Inside a pool cleaner, a soft tube pinches shut a few times a second. The part wanted here is the water-filled chamber round it, which turns with the suction pipe.

Distances run up the axis from the plane where the tube's end flange, 40 mm across, bears.
- The lower bearing has a bore of 41.1 mm, from -3.6 to +8 mm, and its top face is at 9 mm.
- The tube's sealing ribs are 37.2 mm across, at about 3 and 7 mm. The tube goes in from below with fittings up to 34.8 mm across.
- Pinched, the tube is 44.6 mm wide at 51 mm.
- A spacer ring 49.9 mm across sits from 121 to 124.4 mm.
- The pipe has a plug of 50.0 mm at 125 to 127 mm, a round male thread (52 by 4 mm, 1 mm deep), and a flange face at 138 mm.
- The housing's bore narrows from 64 mm at 9 mm to 58 mm at 138 mm.
- Vacuum reaches 0.8 bar. Make 50,000 a year.

Everything is round and opens toward the pipe, so the chamber is a cup moulded on one core. PP stands pool water and gives enough for the thread, 1 mm deep on a radius of about 25 mm, to be stripped off at roughly 4% stretch. The mould then needs no unscrewing gear.

The nose is 40.6 mm outside, for 0.25 mm of running play a side. Its 35.6 mm bore passes the 34.8 mm fittings and squeezes the sealing ribs by 0.8 mm a side. Behind the nose the bore opens to about 47 mm, so the pinched tube has over 1 mm free on each side.

A ledge at 121 mm seats the spacer ring. The socket above it is 49.8 mm and grips both the ring and the pipe's plug, which seals the chamber. The wall is 2.5 mm. At 0.8 bar it carries 0.08 × 26.8 / 2.5 = 0.9 MPa, far below what PP bears. Vacuum would sooner buckle it: with a modulus of 1000 MPa for PP in warm water, a long tube of 25.5 mm mean radius folds at 1000 / (4 × 0.84) × (2.5 / 25.5)³ = 0.28 MPa. That is 2.8 bar, 3.5 times the vacuum.

CAD program (build123d, mm):

```python
"""Shell. The axis is z, and runs up as in the brief; the plane from which the brief measures lies at z = 25."""

import math
from build123d import *

draft, light_draft = 1, 0.6
wall = 2.5
slip = 0.15  # a side, between small mouldings that are pushed together
nose_s, nose_r, nose_bore_r = 25, 20.3, 17.8  # the tube's fittings pass through the nose
shell_floor_s, shell_seat_s, shell_top_s = 35, 146, 163
shell_rs, shell_rim_r = (25.8, 26.8), 28.3  # radius at the floor and under the seat
socket_r = 24.9
plug_h = 2.5
spacer_t = 3.4
plug_s = shell_seat_s + spacer_t + 0.1
thread_r, thread_pitch, thread_depth, thread_round, thread_flank = 26, 4, 1, 0.8, 30
thread_start, thread_lag = 1.7, 1.45  # from the socket's mouth to its ridge, and on to the male ridge, whose flank it bears on
shell_turns = 1.5
SHELL_MOUTH = Pos(0, 0, shell_top_s) * Rot(180, 0, 90)


def lean_in(depth, angle=draft):
    return depth * math.tan(math.radians(angle))


def outline(points, plane=Plane.XZ, rounds=None):
    """A polygon on a plane; rounds gives the radius of single corners, by their number."""
    with BuildSketch(plane) as sketch:
        with BuildLine():
            Polyline(points, close=True)
        make_face()
        for corner, radius in (rounds or {}).items():
            fillet(sketch.vertices().sort_by_distance((*points[corner], 0))[0], radius)
    face = sketch.sketch.face()
    return face if face.normal_at().dot(plane.z_dir) > 0 else -face


def male_root(depth):
    """The radius of a male thread's root, so far inside the socket's mouth."""
    return thread_r - thread_depth - lean_in(depth, light_draft)


def female_root(depth):
    return male_root(depth) + thread_depth + slip


def thread_ridge(male, turns):
    """The ridge of either thread, with the socket's mouth at z = 0. The socket's is half a turn longer."""
    root, way, start = (male_root, 1, thread_start + thread_lag) if male else (female_root, -1, thread_start)
    flank, sunk = math.radians(thread_flank), 0.3
    high, wide = thread_depth - thread_round * (1 - math.sin(flank)), thread_round * math.cos(flank)
    base = wide + lean_in(high + sunk, thread_flank)
    with BuildPart() as ridge:
        with BuildSketch(Plane.XZ.shift_origin((root(start), 0, start))):
            with BuildLine():
                ThreePointArc((way * high, -wide), (way * thread_depth, 0), (way * high, wide))
                Polyline((way * high, wide), (-way * sunk, base), (-way * sunk, -base), (way * high, -wide))
            make_face()
        with BuildLine():
            Helix(thread_pitch, thread_pitch * (turns if male else turns + 0.5), root(start), (0, 0, start), cone_angle=-light_draft)
        sweep(is_frenet=True)
    return ridge.part


def socket_at(s):
    """The radius of the shell's socket, under its thread."""
    return socket_r + lean_in(s - shell_seat_s, light_draft)


(low_r, high_r), floor_top = shell_rs, shell_floor_s + wall
nose = [(nose_bore_r, nose_s + 0.5), (nose_bore_r + 0.5, nose_s), (nose_r - 0.6, nose_s), (nose_r - 0.1, nose_s + 0.5), (nose_r, shell_floor_s)]
outside = [(low_r, shell_floor_s), (high_r, shell_seat_s - 6), (shell_rim_r - 0.2, shell_seat_s), (shell_rim_r, shell_top_s)]
plug_top = plug_s + plug_h
mouth = [(female_root(0) + 0.4, shell_top_s), (female_root(0.4), shell_top_s - 0.4), (female_root(shell_top_s - plug_top), plug_top + 0.8)]
inside = [(socket_at(plug_top), plug_top), (socket_r, shell_seat_s), (high_r - wall, shell_seat_s), (low_r - wall, floor_top)]
profile = [*nose, *outside, *mouth, *inside, (nose_bore_r + 1, floor_top), (nose_bore_r + 0.15, floor_top - 1)]
with BuildPart() as shell:
    revolve(outline(profile, rounds={len(nose): 2, -3: 1}), Axis.Z)
    add(SHELL_MOUTH * thread_ridge(False, shell_turns))

result = shell.part
```
